The elbow of a robot arm turns this hollow corner piece, which carries the forearm tube square to the elbow's axis. Datum: elbow axis = z, forearm along x, mm.

- Elbow side: a spool with a 75.9 spigot, 5 long, seats at z 6. It is held by ten M4 screws on an 85 circle, 8 deep, that stand in this piece.
- Forearm side: axis at z 54.5. A spool with a 63.9 spigot, 5 long, seats at x 56, with ten M4 on a 73 circle.
- Each spigot has a notch for a radial M3 screw, 3.5 behind its seat and midway between two M4: on the forearm side 36 degrees from the top toward +y, on the elbow side 36 degrees from the back (-x) toward -y.
- Load: 150 N m peak at either seat.
- Inside: power and bus leads turn the corner, and a fuse holder of 14 x 28 x 20, with M3 screws 38 apart, must be reached by taking off a cover.
- Splashes and brake dust; 40 a year.

Two sockets at right angles with a hollow between them suit a casting. At 40 a year that means sand and A356, with the seats, bores and threads machined. The core is held through both sockets and the open top. If the corner where the forearm's neck leaves the round body were sharp, A356 could tear there as it shrinks. So it has a radius of 4; the rim and the elbow seat, 5.4 and 5.5 mm from the corner, leave room for that.

The walls are 7 mm. The neck toward the forearm, 86 mm outside, is the weaker one and sees 150,000 / 31,800 = 4.7 MPa, so casting and threads set the thickness, not strength. At each seat the metal thickens to 11 mm round the bore, which gives the M4 threads wall on both sides.

The top is open for a cover, and its rim slopes 18 degrees. The forearm socket's crest lies at z 97.5, so the rim passes above it on that side and drops to 71 at the back, saving metal there. Three bosses inside the rim take the cover's M3 screws. A 6 mm ledge at the back carries the fuse holder, right under the opening.

The part in FreeCAD (millimetres):

```python
"""Forearm housing."""

import math
import FreeCAD as App
import Part
from FreeCAD import Vector

SIDE_OFFSET = 109.2
WRIST_STEP = 94.7


class M4_SPOOL:
    screws, screw, length = 10, 4, 12
    washer = (8, 0.8)
    face, flange, throat = 6, 4.5, 12


class ELBOW_COUPLING(M4_SPOOL):
    pcd, bore = 85, 76


class LINK_COUPLING(M4_SPOOL):
    pcd, bore = 73, 64


SPIGOT_L = 5
ALIGN_DEEP = 3.5
POSTS = (70, 180, 290)


class BASE:
    height, mouth_x = 63, 69


class ELBOW:
    height = 63


class ROOT:
    r = 49
    height = BASE.mouth_x + BASE.height + WRIST_STEP - SIDE_OFFSET - ELBOW.height
    mouth_r, mouth_x, mouth = 43, 62, LINK_COUPLING
    out = ELBOW_COUPLING
    rim, slope, blend = 87, 18, 4
    boss_r, boss_d, boss_z = 40, 14, 45


FUSE_LEDGE = (-19, 6)
FUSE_BOX = (14, 28, 20)
FUSE_EARS = 38
CAST_STOCK = 2
PITCH = {3: 0.5, 4: 0.7}


def polar(r, angle, z=0):
    return Vector(r * math.cos(math.radians(angle)), r * math.sin(math.radians(angle)), z)


def spaced(count):
    return [(k + 0.5) * 360 / count for k in range(count)]


def tan(angle):
    return math.tan(math.radians(angle))


def pos(point):
    return App.Placement(point, App.Rotation())


def rod(d, low, high, place=App.Placement()):
    return Part.makeCylinder(d / 2, high - low, Vector(0, 0, low)).transformed(place.toMatrix())


def drill(body, holes):
    """Cuts a list of holes (place, d, depth, kind), each down its place's -z. A blind thread stands over two pitches of its core hole."""
    shafts, ends = [], []
    for place, d, depth, kind in holes:
        shafts.append(rod(d, -depth, 0, place))
        if kind == "tap":
            ends.append(rod(d - PITCH[d], -depth - 2 * PITCH[d], -depth, place))
    return body.cut(shafts).cut(ends)


def radial(r, angle, z):
    return App.Placement(polar(r, angle, z), App.Rotation(Vector(0, 0, 1), polar(1, angle)))


def align_angle(joint):
    """Between two screws: beside the crest on the forearm socket, beside the back on the elbow socket."""
    return 180 - 360 / joint.screws


def align_place(joint, r):
    """On the outside of a socket of that radius."""
    return radial(r, align_angle(joint), -joint.face - ALIGN_DEEP)


def socket_holes(joint, r, frame):
    reach = joint.length - joint.washer[1] - joint.flange + 2 * PITCH[joint.screw]
    return ([(frame * pos(polar(joint.pcd / 2, a, -joint.face)), joint.screw, reach, "tap") for a in spaced(joint.screws)]
            + [(frame * align_place(joint, r), 3, r - joint.bore / 2 + 0.5, "tap through")])


def socket_bore(joint, frame):
    r, floor = joint.bore / 2, -joint.face - SPIGOT_L - 0.5
    chamfer = Part.makeCone(r, r + 0.4, 0.4, Vector(0, 0, -joint.face - 0.4))
    return rod(joint.bore, floor, -joint.face - 0.4).fuse(chamfer).transformed(frame.toMatrix())


def mouth_of(barrel):
    return App.Placement(Vector(barrel.mouth_x, 0, barrel.height), App.Rotation(Vector(0, 1, 0), 90))


def mouth_face(barrel):
    return mouth_of(barrel) * pos(Vector(0, 0, -barrel.mouth.face))


def rim_of(barrel):
    return App.Placement(Vector(0, 0, barrel.rim), App.Rotation(Vector(0, 1, 0), -barrel.slope))


def tee_body(barrel, low):
    """The outside of a housing, with a blend where the mouth leaves the barrel, so that the casting doesn't tear there."""
    tee = rod(2 * barrel.r, low - 12, barrel.rim + barrel.r).fuse(rod(2 * barrel.mouth_r, -barrel.mouth_x, 12, mouth_of(barrel))).removeSplitter()
    tee = tee.makeFillet(barrel.blend, [e for e in tee.Edges if not isinstance(e.Curve, (Part.Circle, Part.Line))])
    bottom = App.Placement(Vector(0, 0, low), App.Rotation(Vector(1, 0, 0), 180))
    for end in (rim_of(barrel), mouth_face(barrel), bottom):
        tee = tee.cut(rod(6 * barrel.r, 0, 3 * barrel.r, end))
    return tee


def cored_mouth(barrel, start, out):
    """From so far off the barrel's axis; it narrows behind the face, where the screws need metal."""
    joint, face = barrel.mouth, mouth_face(barrel)
    return rod(joint.pcd - 1, start - face.Base.x, -joint.throat, face).fuse(rod(joint.bore - 2 * CAST_STOCK, -joint.throat, out, face))


ROOT_FACE = App.Placement(Vector(0, 0, 0), App.Rotation(Vector(1, 0, 0), 180))
FUSE_PLACE = pos(Vector(FUSE_LEDGE[0] - FUSE_BOX[0] / 2, 0, ROOT.boss_z + FUSE_LEDGE[1]))
FUSE_SCREWS = [Vector(0, FUSE_EARS / 2, 0), Vector(0, -FUSE_EARS / 2, 0)]


def lid_screws():
    tilt = App.Rotation(Vector(0, 1, 0), -ROOT.slope)
    return [App.Placement(polar(ROOT.boss_r, a, ROOT.rim + polar(ROOT.boss_r, a).x * tan(ROOT.slope)), tilt) for a in POSTS]


def root_rooms(out=1):
    joint, (edge, thick) = ROOT.out, FUSE_LEDGE
    bosses = [rod(ROOT.boss_d + 2, ROOT.boss_z, 3 * ROOT.rim, pos(polar(ROOT.boss_r + 2, a))) for a in POSTS]
    ledge = Part.makeBox(ROOT.r, 2 * ROOT.r, thick, Vector(edge - ROOT.r, -ROOT.r, ROOT.boss_z))
    barrel = rod(joint.bore - 2 * CAST_STOCK, joint.face - out, joint.face + joint.throat).fuse(
        rod(joint.pcd - 1, joint.face + joint.throat, ROOT.rim + 16 + out))
    return [barrel.cut(ledge.multiFuse(bosses)), cored_mouth(ROOT, 22, out)]


def root_holes():
    return (socket_holes(ROOT.out, ROOT.r, ROOT_FACE)
            + socket_holes(ROOT.mouth, ROOT.mouth_r, mouth_of(ROOT))
            + [(p, 3, 7, "tap") for p in lid_screws()]
            + [(FUSE_PLACE * pos(p), 3, FUSE_LEDGE[1], "tap through") for p in FUSE_SCREWS])


housing = tee_body(ROOT, ROOT.out.face)
for room in root_rooms():
    housing = housing.cut(room)
housing = housing.cut(socket_bore(ROOT.mouth, mouth_of(ROOT))).cut(socket_bore(ROOT.out, ROOT_FACE))
housing = drill(housing, root_holes())

result = housing.removeSplitter()
Part.show(result)
```
